We need the outer ring of a motor's stator core, built up from identical sheets into a 62 mm stack. It carries flux between the teeth and passes their torque to the frame.

- Inside: a star of twelve teeth, 30 degrees apart, the first at 0 degrees. Each is 6 mm wide with its tip 32.215 mm from the axis. The star is pressed in endwise and must sit tight.
- Between the teeth, insulated coils reach out to flats 31.36 mm from the axis.
- Outside: an aluminium frame with a bore of 73 ±0.015 mm, shrunk on over heat-curing epoxy. Heating to 90 °C loosens the fit by 0.05 mm.
- The bore has eight flutes, centred 33.7 mm from the axis at 24 degrees either side of each quarter. Their radius is at least 4.0 mm.
- Torque on the whole stack: 7.16 N m, reversing. The rotor has eight poles; flux alternates at 200 Hz, at times 333 Hz.
- 2,480,000 sheets a year.

At 200 Hz solid iron would heat up, so the ring is stacked from varnished 0.5 mm electrical sheet. Nearly 2.5 million a year justify a progressive die.

Twelve notches, 6.02 mm wide and 0.8 mm deep, reach 32.2 mm from the axis. The star's tips are 0.03 mm larger across, a light press fit. Between them the inside is a twelve-sided polygon with its flats at 31.4 mm, just clear of the coils.

The thinnest iron, at the polygon's corners, is 4.0 mm. With three phases the ring carries at most 1/√3 of a tooth's flux, which at equal density needs 3.5 mm.

The outside is 73.08 mm. That leaves 0.03 mm of the nominal fit at 90 °C; the epoxy covers looser pairs. Eight round lugs of 3.8 mm radius enter the flutes and lock the ring against turning, with at least 0.2 mm round them for epoxy.

The part in build123d (millimetres):

```python
"""Lamination. The ring, with a notch for each tooth."""

import math
from build123d import *

FLUTE_AT = 33.7
FLUTE_ANGLE = 24
STATOR_D = 73
STATOR_FIT = 0.08
SHEET_T = 0.5
TEETH = 12
TOOTH_W = 6
TOOTH_TO = 31.4
SLOT_R = 0.3
NOTCH_DEPTH = 0.8
NOTCH_PLAY = 0.02
HALF_PITCH = 180 / TEETH
FLUTE_ANGLES = [90 * k + s * FLUTE_ANGLE for k in range(4) for s in (-1, 1)]
LUG_R = 3.8  # a lug in each flute keys the ring, which so goes in only at whole pole pairs


def polar(r, degrees):
    return r * math.cos(math.radians(degrees)), r * math.sin(math.radians(degrees))


def on_circle(r, angles):
    return [polar(r, a) for a in angles]


with BuildPart() as lamination:
    with BuildSketch():
        Circle((STATOR_D + STATOR_FIT) / 2)
        with Locations(*on_circle(FLUTE_AT, FLUTE_ANGLES)):
            Circle(LUG_R)
        RegularPolygon(TOOTH_TO, TEETH, major_radius=False, rotation=HALF_PITCH, mode=Mode.SUBTRACT)
        with PolarLocations(TOOTH_TO, TEETH):
            RectangleRounded(2 * NOTCH_DEPTH, TOOTH_W + NOTCH_PLAY, SLOT_R, mode=Mode.SUBTRACT)
    extrude(amount=SHEET_T)

result = lamination.part
```
